In the battery bay of a small toy, this part joins the plus pole of one AA cell to the minus pole of the next, whose axes lie 15 mm apart and 7.3 mm above the foot of its slot. The slot is 28.7 mm wide, 1 mm deep and 15 mm high; over its middle, a 4 mm wide opening leads through a roof whose top is 16.8 mm above the foot, and the part must hold itself there while cells are changed. Each cell presses on it with about 5 N, at the minus pole through a coil spring of 4 mm inside diameter that is soldered on, and it carries 0.8 A, or 1.7 A for a moment, in room air; we need 300,000 a year.

Two poles, a spring and a slot have to be served by one cheap conductor. At 300,000 a year that is a stamping. Brass C260 forms and solders well, and nickel keeps the contact faces clean.

The plate is 28.4 x 14.8 mm and 0.4 mm thick. Its section of 14.8 x 0.4 = 5.9 mm² is ample for 1.7 A.

Two dimples, 1 mm high, stand 15 mm apart at the height of the cells' axes. One touches the plus pole. The other centres the spring: its foot is 3.8 mm across and fits the 4 mm bore, so the spring can't wander while it is soldered. As both dimples are alike, the same part serves either end of the bay.

A 3 mm tab goes up through the roof and is bent over there. This holds the plate without a screw when the cells are out.

The model, in FreeCAD:

```python
"""Bridge contact, drawn lying on its back: y runs up from the slot's foot, z toward the cells.

CELL_Z, BAY_TOP and CONTACT_Z are heights over the floor that the toy stands on, 11 mm below that foot.
"""

import math
import FreeCAD as App
import Part
from FreeCAD import Vector

FRAME_WALL = 1.8
CELL_Z = 18.3
CELL_PITCH = 15
BAY_TOP = 26
CONTACT_T, CONTACT_Z, CONTACT_W, TAB_W, TAB_L, TAB_HOLE = 0.4, (11, 25.8), 13.4, 3, 6, 1.2
DIMPLE_D, DIMPLE_H = 1.8, 1.0  # a dimple meets a cell's plus pole, or centres the spring at its minus pole
ROOF_Z = BAY_TOP + FRAME_WALL
BRIDGE_DIMPLES = [-CELL_PITCH / 2, CELL_PITCH / 2]

dimples = BRIDGE_DIMPLES

width, height, bend = CONTACT_W + CELL_PITCH * (len(dimples) - 1), CONTACT_Z[1] - CONTACT_Z[0], ROOF_Z - 0.1 - CONTACT_Z[0]
spots, r, t = [(x, CELL_Z - CONTACT_Z[0]) for x in dimples], DIMPLE_D / 2, CONTACT_T
rest = height + TAB_L - bend - 1.5 * t * math.pi / 2

plate = Part.makeBox(width, height, t, Vector(-width / 2, 0, 0))
plate = plate.makeFillet(0.6, [e for e in plate.Edges if abs(e.Length - t) < 1e-6])
tab = Part.makeBox(TAB_W, bend, t, Vector(-TAB_W / 2, 0, 0))

# the tab's quarter turn, away from the cells
section = Part.Face(Part.makePolygon([
    Vector(-TAB_W / 2, bend, 0),
    Vector(TAB_W / 2, bend, 0),
    Vector(TAB_W / 2, bend, t),
    Vector(-TAB_W / 2, bend, t),
    Vector(-TAB_W / 2, bend, 0),
]))
turn = section.revolve(Vector(0, bend, -t), Vector(-1, 0, 0), 90)

# the tab's end, with its hole
end = Part.makeBox(TAB_W, t, rest, Vector(-TAB_W / 2, bend + t, -t - rest))
end = end.makeFillet(0.6, [e for e in end.Edges
                           if abs(e.Length - t) < 1e-6 and e.CenterOfMass.z < -t - rest / 2])
end = end.cut(Part.makeCylinder(TAB_HOLE / 2, t + 2, Vector(0, bend + t - 1, -t - rest + TAB_W / 2), Vector(0, 1, 0)))

plate = plate.fuse(tab).removeSplitter()
plate = plate.multiFuse([turn, end]).removeSplitter()

plate = plate.multiFuse([Part.makeCone(r + DIMPLE_H, r, DIMPLE_H, Vector(x, y, t)) for x, y in spots]).removeSplitter()
for x, y in spots:
    plate = plate.cut(Part.makeCone(r + DIMPLE_H, r, DIMPLE_H, Vector(x, y, 0)))

result = plate.removeSplitter()
Part.show(result)
```
